A pair of small mitre gears in a robot wrist must mesh with 0.02 mm of play. One gear's shaft runs in a flanged trunnion, and what lies under that flange sets the gear's distance. Design that packing piece. One goes into each of 300 wrists a year, and the fitter picks its thickness in steps of 0.02 mm, around 0.5.

The datum is the trunnion's axis. Its shank is 30 across, its flange 46. Four M3 screws pass through the flange on a 39 circle, at 45° to the wrist's centre lines. The wrist's machined face behind is at least 48 across. The piece is only clamped, but it must not creep, rust or shed burrs into the bearings nearby.

The piece must keep its thickness under four screws for years, so it is metal: stainless 304 shim stock, which does not rust where paint cannot go. Laser cutting makes every ring from one drawing, with no tool. Tumbling takes off the burrs, which would otherwise add to the thickness. Near 0.5 the stock is sold in steps of 0.05 or 0.1 only, so the rings for the steps of 0.02 between are cut from the next thicker sheet, lapped down after tumbling, and washed.

It is a full ring, 47 across, so it supports the whole flange and the trunnion cannot tilt. The bore is 30.4, loose on the shank, because the shank does the centring. The four holes are 3.4 for M3 and leave more than 2 mm of metal on each side.

The nominal thickness is 0.5, so the fitter can go thinner as well as thicker.

CAD program (CadQuery, mm):

```python
"""Mitre shim."""

import cadquery as cq

CLEAR = {3: 3.4, 4: 4.5, 5: 5.5, 6: 6.6, 8: 9, 10: 11, 12: 13.5, 16: 18}

BEARING_6806 = (30, 42, 7)
TRUNNION_SCREWS = (39 / 2, 45, 360, 4)  # radius, first angle, span, count
SHIM = 0.5  # under the trunnion's flange, chosen in steps of 0.02 to set the mitres
TRUNNION_D = BEARING_6806[0]

result = (
    cq.Workplane("XY")
    .circle(23.5)
    .circle(TRUNNION_D / 2 + 0.2)
    .polarArray(*TRUNNION_SCREWS)
    .circle(CLEAR[3] / 2)
    .extrude(SHIM)
)
```
